Five of these stand on the turret of a heavy robot arm, 200 a year in all, and end the travel of its two main links. Each holds a bought rubber buffer, 54 mm across and 28 mm high, with an M10 stud 18 mm long. The link's dog arrives with its face leaning 30° from upright, and the buffer must meet it squarely. The block's foot sits in a milled pocket 16 mm deep in the iron saddle, and the pocket's end wall can take thrust. The pocket is 102 mm long, and its floor has four M12 threads, 42 mm apart across and 29 mm along, the nearer pair 13 mm from that wall. Two of the blocks stand side by side at 76 mm pitch. In a runaway the buffer is crushed and the dog strikes with about 450 kN.

The blow must go into the saddle by contact, because screws in shear would not hold 450 kN. The block's square heel therefore bears on the pocket's end wall over 70 × 16 mm. The blow comes in square to the slope, so 450 × cos 30° = 390 kN push on the heel, and 225 kN press the foot onto the pocket's floor. That is 350 MPa on heel and wall, above the 325 MPa at which S355 of this thickness yields, and common ductile irons yield at 250 to 370 MPa. Both may be marked after a runaway, so the block and the pocket's wall are then checked along with the buffer.

I saw it from flat bar with one mitre cut at 30°, which forms the struck face. It is 70 mm wide, which leaves 6 mm between neighbours, and it stands 64 mm above the saddle. The sloping face is then 74 mm long above the saddle and holds the whole buffer, centred 34 mm up. Its M10 thread is 20 mm deep, square to the slope.

Four 13.5 mm holes run down through the full 80 mm height, behind the slope, where the M12 heads find a flat top. These screws only hold the block down.

The model, in CadQuery:

```python
"""Stop block."""

import math
import cadquery as cq

PITCH = {3: 0.5, 4: 0.7, 5: 0.8, 6: 1, 8: 1.25, 10: 1.5, 12: 1.75, 16: 2, 20: 2.5, 24: 3}
TAP_DRILL = {3: 2.5, 4: 3.3, 5: 4.2, 6: 5, 8: 6.8, 10: 8.5, 12: 10.2, 16: 14, 20: 17.5}
CLEAR = {3: 3.4, 4: 4.5, 5: 5.5, 6: 6.6, 8: 9, 10: 11, 12: 13.5, 16: 17.5, 20: 22}


def grid(first, second):
    return [(a, b) for a in first for b in second]


STOP_SIZE = (70, 92, 64)
STOP_TILT = 30
BUFFER_UP = 34
STOP_SUNK = 16
STOP_HOLES = grid((-21, 21), (50, 79))


def drill_depth(d, depth):
    """How deep the drill's full diameter goes in a blind hole."""
    return depth + 3 * PITCH[d]


def tapped_hole(d, depth):
    r, core, deep = d / 2, TAP_DRILL[d] / 2, drill_depth(d, depth)
    tip = deep + core / math.tan(math.radians(59))
    return (
        cq.Workplane("XY")
        .polyline([(0, 0), (r, 0), (r, depth), (core, depth), (core, deep), (0, tip)])
        .close()
        .revolve(360, (0, 0), (0, 1))
    )


width, length, height = STOP_SIZE
slope = math.tan(math.radians(STOP_TILT))

block = (
    cq.Workplane("YZ", origin=(-width / 2, 0, 0))
    .polyline([(-STOP_SUNK * slope, -STOP_SUNK), (length, -STOP_SUNK), (length, height), (height * slope, height)])
    .close()
    .extrude(width)
    .faces(">Z")
    .workplane(origin=(0, 0, height))
    .pushPoints(STOP_HOLES)
    .hole(CLEAR[12])
)

buffer_tap = tapped_hole(10, 20).translate((0, 0, BUFFER_UP)).rotate((0, 0, 0), (1, 0, 0), -STOP_TILT)

result = block.cut(buffer_tap)
```
